A small pump has a hinged block that swings on its base, and this part is the hinge. Take the base's front face as z = 0, with the block at positive z.

The base is brittle plastic with a 4.0 mm bore from z = -6 to 0. Behind that is a notch 2 mm deep, ending at the instrument's panel at z = -8. A DIN 6799 size 3.2 clip, 0.6 mm thick, is pushed into the notch from the side.

The block has a 4.0 mm hole to z = 11, opened to 5.2 mm up to z = 1.2. Its rear face must run 0.2 mm clear of the base. The pin stays fixed in the block, also brittle plastic, and turns in the base.

The block pulls with up to 50 N across the pin at z = 6. Ethanol wipes reach it. Quantity: 10,000 a year.

Both holes are in brittle plastic, so nothing may be pressed in. The pin is 3.95 mm in both, a slip fit that is glued in the block and free to turn in the base.

A collar, 5 mm across and 1.2 mm thick, sets the depth. It seats in the block's counterbore and bears on the base, so the block stands off by the 0.2 mm asked. Behind the bearing, a groove 3.2 mm across and 0.65 mm wide takes the clip, with 0.2 mm of end play. The pin runs from z = -7.7 to 10.5 and touches neither the panel nor the bottom of the block's hole.

Bending at the base's face is 50 N x 6 mm / 6.05 mm³ = 50 MPa, little for stainless 304, which also stands the wiping.

I turn the pin, collar and groove from 5 mm bar on a sliding-head lathe. Heading it from wire would save about 1 g of steel a pin, or 10 kg a year, which doesn't pay for the dies. Rolling the groove would also swell the 0.9 mm land behind it, which has only 0.05 mm of room as it passes through the base's bore. Chamfers of 0.3 mm lead both ends in.

CAD program (CadQuery, mm):

```python
"""Hinge pin. Here z = 0 is the panel's face, 8 mm behind the base's front face."""

import cadquery as cq

PLAY = 0.2
RUN = 0.05
BASE_T = 8
NOTCH_H = 2
BREAK = 0.3
HINGE_D = 4
PIN_END = 0.3
PIN_TOP = 18.5
COLLAR_D = 5
COLLAR_T = 1.2
CLIP_T = 0.6
GROOVE_D = 3.2
GROOVE_W = 0.65
GROOVE_Z = NOTCH_H - PLAY - CLIP_T


def turned(*profile):
    """A round piece from its (radius, z) corners."""
    return cq.Workplane("XZ").polyline(profile).close().revolve(360, (0, 0), (0, 1))


def hinge_pin_profile():
    """Its collar seats in the block, which sets its depth, and bears on the base, which holds the block clear of it."""
    r, neck, collar, top = (HINGE_D - RUN) / 2, GROOVE_D / 2, COLLAR_D / 2, BASE_T + COLLAR_T
    return [(0, PIN_END), (r - BREAK, PIN_END), (r, PIN_END + BREAK), (r, GROOVE_Z), (neck, GROOVE_Z), (neck, GROOVE_Z + GROOVE_W), (r, GROOVE_Z + GROOVE_W),
            (r, BASE_T), (collar, BASE_T), (collar, top), (r, top), (r, PIN_TOP - BREAK), (r - BREAK, PIN_TOP), (0, PIN_TOP)]


result = turned(*hinge_pin_profile())
```
